This is the floor and ends of the electrical cabinet on a mobile machine that shakes, gets wet and stands in dust. One per machine, 200 a year.

Origin: centre of the floor's underside, x across, y along. Four rubber mounts with M8 threads hold it at x ±40, y ±258. Separate front and back plates close it; their inner faces are 134 mm apart and they rise to 160 mm. A soft starter (54 wide, 187 long, 153 high) is held by M5 screws at x 0, y -237 and -63. A device rail from y -28 to 242 takes M5 screws at x 0, y 0 and 212. M5 earth points are wanted at (-48, -200) and (48, -225). The lid is screwed into two bars, 5 mm thick, that rest 160 mm up at y ±309; its M5 screws at x ±50 reach 4 mm below the bars.

One strip of 3 mm S235, cut by laser and bent four times, makes the floor, both ends and two outward flanges for the lid bars. There are then no floor-to-end seams to weld or seal.

It is 134 mm wide, to fit between the front and back plates. The ends stand 570 mm apart outside, which leaves 38 mm beyond the starter for its wiring. At 160 mm high it clears the starter's top by 4 mm. The flanges run 32 mm outward, so the lid's screws stay outside the sealed room.

Nobody can hold a nut under the floor once it is mounted, so the six M5 points get 6.4 mm holes for pressed-in clinch nuts. The mounts' screws pass through 9 mm holes. In the flanges, 6.6 mm holes give the tips of the lid's screws somewhere to go. The earth points are masked before coating, so that the lugs touch bare steel.

CAD program (CadQuery, mm):

```python
"""Cabinet tray."""

import cadquery as cq


def grid(xs, ys):
    return [(x, y) for x in xs for y in ys]


def both(value):
    return (-value, value)


def symmetric(half):
    """The corners of one half, followed by their mirror images across x = 0."""
    return [*half, *[(-p[0], *p[1:]) for p in reversed(half)]]


CLEAR = {5: 5.5, 6: 6.6, 8: 9, 10: 11, 12: 13.5}  # ISO 273 medium
CABINET_X = 70
CABINET_Y = 285
CABINET_H = 160
CABINET_T = 3
CABINET_FEET = grid(both(40), both(258))
LID_SCREW_X = both(50)
LID_SCREW_Y = CABINET_Y + 24
CABINET_LID_SCREWS = grid(LID_SCREW_X, both(LID_SCREW_Y))
CLINCH_D = 6.4
STARTER_Y = -150
STARTER_SCREWS = grid([0], (STARTER_Y - 87, STARTER_Y + 87))
DIN_RAIL_SCREWS = grid([0], (0, 212))
EARTH_STUDS = [(-48, -200), (48, -225)]
BEND_R = 4

# Section of the bent sheet, with sharp corners
under = [(-CABINET_Y - 32, CABINET_H - CABINET_T), (-CABINET_Y, CABINET_H - CABINET_T), (-CABINET_Y, 0)]
upper = [(-CABINET_Y - 32, CABINET_H), (-CABINET_Y + CABINET_T, CABINET_H), (-CABINET_Y + CABINET_T, CABINET_T)]

part = (
    cq.Workplane("YZ")
    .polyline(symmetric(under) + symmetric(upper)[::-1])
    .close()
    .extrude(CABINET_X - CABINET_T, both=True)
)

# Inside of the bends, then outside
part = (
    part.edges(cq.selectors.BoxSelector((-1, -CABINET_Y - 5, 1), (1, CABINET_Y + 5, CABINET_H - 1)))
    .fillet(BEND_R)
)
part = (
    part.edges("|X")
    .filter(lambda e: abs(e.Center().y) < CABINET_Y + 5 and not 1 < e.Center().z < CABINET_H - 1)
    .fillet(BEND_R + CABINET_T)
)

result = (
    part.copyWorkplane(cq.Workplane("XY", origin=(0, 0, CABINET_H)))
    .pushPoints(CABINET_FEET)
    .hole(CLEAR[8])
    .pushPoints(DIN_RAIL_SCREWS + EARTH_STUDS + STARTER_SCREWS)
    .hole(CLINCH_D)
    .pushPoints(CABINET_LID_SCREWS)
    .hole(CLEAR[6])
)
```
